Design the first arm of a SCARA robot; 300 a year. Origin: shoulder axis; heights from the robot's mounting face.

- Shoulder reducer, from below: ring 170 mm across, top face at 347, twelve M6 on 158.
- Elbow reducer at x 350, from above: ring 142 mm across, lower face at 348, twelve M5 on 132. It runs in oil, which must be filled, drained and checked. Its M5 filler and vent plugs face outward at 395, in the rim of a 138 mm flange that turns with the next arm.
- Behind each ring, a cable flange with a 60 mm hub, 10 mm from the ring's face, three M3 on 73.
- A 30 mm cable bundle rises at the shoulder and drops below the elbow, then turns up into it. Fitters need to reach it, under lids with four M4 screws each. One M5 screw holds its clip, another the arm's earth terminal.
- The base ends at 301, the next arm begins at 403. A padded stop, 23 mm across, stands on the base to 319, 110 mm from the axis. The elbow's M12 stop bolt stands at x 186. The shoulder swings 165° each way from where the arm lies over the base's stop, the elbow 147° each way from straight.

The elbow puts in up to 580 N·m of bending or twist, reversing constantly. Keep it light.

Twist governs: with the elbow bent, 580 N·m turns the arm about its length. The cables force an opening above the shoulder and one below the elbow, so the section is a closed box only between them, from about x 132 to 198. Elsewhere the side walls carry the twist. I make them 16 mm thick between the reducers, blended into the drums with R10 and into both openings with R50. Floor and roof are 7 mm.

It is sand cast in A356 with a core that runs out through both openings, heat treated to T6, then milled. The arm is 188 mm wide at the shoulder, and 158 wide and 76 deep at the elbow. Each reducer seats on an 11 mm shelf in a bore with 0.08 mm play, with an O-ring groove in the face.

A lug under the shoulder meets the base's stop. Small ports at the elbow fill, drain and gauge the oil.

I estimate about 60 MPa at full moment, right at the alloy's fatigue limit, so the first castings need a fatigue test.

The model, in CadQuery:

```python
"""Inner arm."""

import cadquery as cq
from math import asin, cos, degrees, radians, sin

UP = (0, 0, 1)
DOWN = (0, 0, -1)
PITCH = {3: 0.5, 4: 0.7, 5: 0.8, 6: 1, 8: 1.25, 12: 1.75}
CLEAR = {3: 3.4, 4: 4.5, 5: 5.5, 6: 6.6, 8: 9, 12: 14}
SINK = {3: 6.5, 4: 8, 5: 10, 6: 11, 8: 15}
PLAY = 0.03
PILOT_PLAY = 0.08
LEAD_IN = 0.5
STOCK = 2.5  # on the machined faces of castings
DRAFT, BLEND = 1.5, 2.5


def tapped(m, at, way, depth, through=False):
    """Tapped holes: their mouths, the way those face, and the (diameter, depth) of each step."""
    steps = [(m, depth)]
    if not through:
        steps.append((round(m - PITCH[m] + 0.001, 1), depth + 3 * PITCH[m]))
    return at, way, steps


def clear(m, at, way, depth, sunk):
    return at, way, [(SINK[m], sunk), (CLEAR[m], depth)]


def polar(r, angle, x=0, y=0):
    return x + r * cos(radians(angle)), y + r * sin(radians(angle))


def ring(pcd, count, start=0, x=0, y=0):
    return [polar(pcd / 2, start + 360 * k / count, x, y) for k in range(count)]


def pairs(xs, y):
    return [(x, side * y) for x in xs for side in (1, -1)]


def level(points, z):
    return [(x, y, z) for x, y in points]


INNER_LENGTH = 350

J1_RING_D, J1_RING_PCD, J1_LENGTH = 170, 158, 51  # size 40 silk-hat unit, in grease
J2_RING_D, J2_RING_PCD, J2_LENGTH = 142, 132, 42  # size 32 silk-hat unit, in oil for its 5100 rpm
J1_LEVEL, J2_LEVEL = 296, 390
SHELF_T = 10
MOUNT_HUB = 60
MOUNT_D = 80
MOUNT_PCD = 73
MOUNT_O_RING = 62
GROOVE_W = 2.2
GROOVE_DEPTH = 1.15
OIL_Z = -5
CLIP_REACH = 22


def output_o_ring(ring_pcd):
    return ring_pcd - 26


LUG_RADIUS = 102
LUG_R = 12
LUG_TOP = 320
STOP_THREAD = (12, 15)
BOSS_D = 17
SHOULDER_R, ELBOW_R, NECK_R, INNER_WALL = 94, 79, 91, 7
INNER_SIDE, SIDE_BLEND, DRUM_BLEND = 16, 50, 10  # between the reducers the side walls are thicker, and blend into their drums and both openings
NECK_Z, INNER_BOTTOM, INNER_SEAM, INNER_TOP = 304, 324, 384, 400
SHOULDER_LID_END = 140
ELBOW_LID_START = 190
SHOULDER_SEAT, ELBOW_SEAT = J1_LEVEL + J1_LENGTH, J2_LEVEL - J2_LENGTH
ELBOW_STOP_X = 186  # meets the outer arm's flank 2.5 degrees past the range
ELBOW_STOP_DEPTH = STOP_THREAD[1] + 3
INNER_EARTH, INNER_CLIP = (112, 45, 347), (96, -CLIP_REACH, 359)
FILLER_ANGLE = -45  # a key reaches the J2 oil plug through this hole
SUMP_R, SUMP_FACE = 46, (13, 1)
DIP_AT, DIP_BOSS = (255, -SUMP_R), 14  # a clear tube from the sump ends under this plug; with it out, the oil stands 20 below the arm's top
SHOULDER_POSTS = [polar(78, 150), polar(78, -150), *pairs([122], 70)]
ELBOW_POSTS = [polar(59, 30, INNER_LENGTH), polar(59, -30, INNER_LENGTH), *pairs([210], 64)]


def sump_port(m, y):
    return [(INNER_LENGTH, y, ELBOW_SEAT - SHELF_T - 1)], DOWN, [SUMP_FACE, (m, SHELF_T + 1)]


INNER_HOLES = dict(shoulder=clear(6, level(ring(J1_RING_PCD, 12, 15), SHOULDER_SEAT + SHELF_T + 5), UP, SHELF_T + 5, 5),
                   elbow=clear(5, level(ring(J2_RING_PCD, 12, 15, INNER_LENGTH), ELBOW_SEAT - SHELF_T - 5), DOWN, SHELF_T + 5, 5),
                   shoulder_lid=tapped(4, level(SHOULDER_POSTS, INNER_SEAM), UP, 9.5),
                   elbow_lid=tapped(4, level(ELBOW_POSTS, INNER_BOTTOM), DOWN, 9.5),
                   shoulder_sleeve=tapped(3, level(ring(MOUNT_PCD, 3, 180), SHOULDER_SEAT + SHELF_T), UP, 6),
                   elbow_sleeve=tapped(3, level(ring(MOUNT_PCD, 3, 0, INNER_LENGTH), ELBOW_SEAT - SHELF_T), DOWN, 6),
                   drain=sump_port(5, SUMP_R),
                   gauge=sump_port(6, -SUMP_R),
                   dip=tapped(6, level([DIP_AT], INNER_TOP), UP, DIP_BOSS, True),
                   filler=(level([polar(ELBOW_R, FILLER_ANGLE, INNER_LENGTH)], J2_LEVEL - OIL_Z), (*polar(1, FILLER_ANGLE), 0), [(CLEAR[5], 9)]),
                   earth=tapped(5, [INNER_EARTH], UP, 11),
                   clip=tapped(5, [INNER_CLIP], UP, 9.5),
                   elbow_stop=tapped(STOP_THREAD[0], [(ELBOW_STOP_X, 0, INNER_TOP)], UP, ELBOW_STOP_DEPTH, True))


def turn(profile, x=0):
    """Revolves a profile of (radius, z) about the upright axis at x."""
    return cq.Workplane("XZ", origin=(x, 0, 0)).polyline(profile).close().revolve(360, (0, 0, 0), (0, 1, 0))


def disc(d, z0, z1, at=(0, 0), taper=0):
    return cq.Workplane("XY", origin=(*at, z0)).circle(d / 2).extrude(z1 - z0, taper=taper)


def block(x0, x1, y0, y1, z0, z1):
    return cq.Workplane("XY", origin=(x0, y0, z0)).box(x1 - x0, y1 - y0, z1 - z0, centered=False)


def stadium(r0, r1, length, z, x=0):
    """Two circles, at x and x + length, and their tangents, drawn at height z."""
    angle = 90 - degrees(asin((r0 - r1) / length))
    a, b, c, d = polar(r0, angle), polar(r0, -angle), polar(r1, -angle, length), polar(r1, angle, length)
    return (cq.Workplane("XY", origin=(x, 0, z))
            .moveTo(*a).threePointArc((-r0, 0), b)
            .lineTo(*c).threePointArc((length + r1, 0), d)
            .close())


def drill(body, at, way, steps):
    inward = cq.Vector(*way) * -1
    for d, depth in steps:
        body = body.cut(cq.Compound.makeCompound([cq.Solid.makeCylinder(d / 2, depth, cq.Vector(*p), inward) for p in at]))
    return body


def seat(d, mouth, floor, x=0):
    """A bore with a lead-in at its mouth."""
    inward = LEAD_IN if floor > mouth else -LEAD_IN
    return turn([(0, mouth), (d / 2 + LEAD_IN, mouth), (d / 2, mouth + inward), (d / 2, floor), (0, floor)], x)


def groove(bore, face, inward, x=0):
    r, floor = bore / 2 - 0.2, face + inward * GROOVE_DEPTH
    return turn([(r, face), (r + GROOVE_W, face), (r + GROOVE_W, floor), (r, floor)], x)


def inner_plan(z0, z1, inset=0, x0=-200, x1=600, r=8):
    """The inner arm's outline, inset, and cut off square at x0 or x1 with corners of radius r."""
    plan = (stadium(SHOULDER_R - inset, ELBOW_R - inset, INNER_LENGTH, z0).extrude(z1 - z0)
            .intersect(block(x0, x1, -200, 200, z0, z1)))
    corners = plan.edges("|Z").filter(lambda e: min(abs(e.Center().x - x0), abs(e.Center().x - x1)) < 0.01)
    return corners.fillet(r) if corners.size() else plan


def inner_arm_outside():
    return (
        stadium(SHOULDER_R, ELBOW_R, INNER_LENGTH, INNER_SEAM)
        .extrude(INNER_BOTTOM - STOCK - INNER_SEAM, taper=1.1)
        .faces("<Z").edges().fillet(6)
        .union(disc(2 * NECK_R, INNER_BOTTOM + 5, NECK_Z - STOCK, taper=1.1))
        .union(stadium(LUG_R, LUG_R + 4, 20, LUG_TOP, -LUG_RADIUS).extrude(NECK_Z - STOCK - LUG_TOP, taper=DRAFT))
        .union(
            stadium(SHOULDER_R, ELBOW_R, INNER_LENGTH, INNER_SEAM)
            .extrude(INNER_TOP + STOCK - INNER_SEAM, taper=4)
            .faces(">Z").edges().fillet(6)
        )
        .cut(
            cq.Workplane("XY", origin=((SHOULDER_LID_END - 201) / 2, 0, INNER_TOP + STOCK))
            .rect(SHOULDER_LID_END + 199, 400)
            .extrude(INNER_SEAM - INNER_TOP, taper=3)
        )
    )


def room(z0, z1):
    """The room in the inner arm."""
    plan = inner_plan(z0, z1, INNER_SIDE)
    for x, r in ((0, SHOULDER_R), (INNER_LENGTH, ELBOW_R)):
        plan = plan.union(disc(2 * (r - INNER_WALL - 0.5), z0, z1, (x, 0)))
    return plan.edges("|Z").filter(lambda e: abs(e.Center().y) > 1).fillet(SIDE_BLEND)


def bay(z0, z1):
    """The room's bay between the reducers' drums."""
    plan = inner_plan(z0, z1, INNER_SIDE)
    for x, ring_d in ((0, J1_RING_D), (INNER_LENGTH, J2_RING_D)):
        plan = plan.cut(disc(ring_d + 2 * INNER_WALL, z0, z1, (x, 0)))
    return plan.edges("|Z").filter(lambda e: abs(e.Center().y) > 1).fillet(DRUM_BLEND)


def inner_arm_core():
    """The room that runs from the shoulder's top opening to the elbow's bottom opening."""
    floor, roof = INNER_BOTTOM + INNER_WALL, INNER_TOP - INNER_WALL
    top, bottom, lip, sill = INNER_SEAM + 25, INNER_BOTTOM - 25, SHOULDER_LID_END - 8, ELBOW_LID_START + 8
    shelves = (SHOULDER_SEAT + SHELF_T + 1, ELBOW_SEAT - SHELF_T - 1)
    side = [(-100, floor), (sill, floor), (sill, bottom), (450, bottom), (450, roof), (lip + 22, roof),
            (lip + 16, INNER_SEAM - INNER_WALL), (lip, INNER_SEAM - INNER_WALL), (lip, top), (-100, top)]
    core = (
        cq.Workplane("XZ").polyline(side).close().extrude(100, both=True)
        .intersect(room(bottom, top))
        .cut(inner_plan(bottom, shelves[0], x1=lip).cut(bay(bottom, shelves[0])))
        .cut(inner_plan(shelves[1], top, x0=sill).cut(bay(shelves[1], top)))
    )
    for (x, y), angle in zip(SHOULDER_POSTS, (150, -150, 45, -45)):
        z = INNER_SEAM - (16 if x > 0 else 40)
        post = stadium(7, 16, 22, z).extrude(top - z)
        core = core.cut(post.rotate((0, 0, 0), (0, 0, 1), angle).translate((x, y, 0)))
    for (x, y), angle in zip(ELBOW_POSTS, (30, -30, 135, -135)):
        post = stadium(7, 8 if x > INNER_LENGTH else 18, 24, bottom).extrude(INNER_BOTTOM + 16 - bottom)
        core = core.cut(post.rotate((0, 0, 0), (0, 0, 1), angle).translate((x, y, 0)))
    core = core.cut(disc(30, roof, INNER_TOP - ELBOW_STOP_DEPTH, (ELBOW_STOP_X, 0), taper=10))
    core = core.cut(disc(BOSS_D, roof, INNER_TOP - DIP_BOSS, DIP_AT, taper=10))

    def is_level(edge):
        heights = [p.z for p in edge.positions((0, 0.3, 0.5, 1))]
        return any(all(abs(h - z) < 0.01 for h in heights) for z in (roof, floor, *shelves))

    core = core.edges().filter(is_level).fillet(BLEND)
    sill_zone = block(sill - 2 * BLEND, sill + BLEND, -100, 100, floor - 2 * BLEND, floor + 2 * BLEND)
    sill_blend = core.intersect(sill_zone).mirror("XZ")
    core = core.cut(sill_zone).union(sill_blend)
    core = core.cut(
        block(lip - SIDE_BLEND, lip + BLEND, -100, 100, INNER_SEAM - INNER_WALL, top)
        .cut(inner_plan(INNER_SEAM - INNER_WALL, top, INNER_SIDE, x1=lip, r=SIDE_BLEND))
    )
    core = core.cut(
        block(sill - BLEND, sill + SIDE_BLEND + 5, -100, 100, bottom, floor)
        .cut(inner_plan(bottom, floor, INNER_SIDE, x0=sill, r=SIDE_BLEND))
    )
    for x, y, z in (INNER_EARTH, INNER_CLIP):
        core = core.cut(disc(BOSS_D, floor - 1, z + STOCK, (x, y), taper=3))
    return core


arm = (
    inner_arm_outside()
    .cut(inner_arm_core())
    .intersect(block(-500, 500, -150, 150, NECK_Z, INNER_TOP))
    .cut(block(-100, SHOULDER_LID_END + 1, -100, 100, INNER_SEAM, INNER_TOP))
    .cut(block(NECK_R + 4, 500, -100, 100, NECK_Z, INNER_BOTTOM))
    .cut(seat(J1_RING_D + PILOT_PLAY, NECK_Z, SHOULDER_SEAT))
    .cut(seat(J2_RING_D + PILOT_PLAY, INNER_TOP, ELBOW_SEAT, INNER_LENGTH))
)
for z, inward, x in ((SHOULDER_SEAT, 1, 0), (ELBOW_SEAT, -1, INNER_LENGTH)):
    face = z + inward * SHELF_T
    arm = (
        arm.cut(disc(MOUNT_D + 2, face, face + inward * STOCK, (x, 0)))
        .cut(seat(MOUNT_HUB + PLAY, face, z, x))
        .cut(groove(MOUNT_O_RING, face, -inward, x))
    )
for x, y, z in (INNER_EARTH, INNER_CLIP):
    arm = arm.cut(disc(BOSS_D + 3, z, z + STOCK, (x, y)))
arm = arm.cut(groove(output_o_ring(J1_RING_PCD), SHOULDER_SEAT, 1))
arm = arm.cut(groove(output_o_ring(J2_RING_PCD), ELBOW_SEAT, -1, INNER_LENGTH))
for holes in INNER_HOLES.values():
    arm = drill(arm, *holes)

result = arm
```
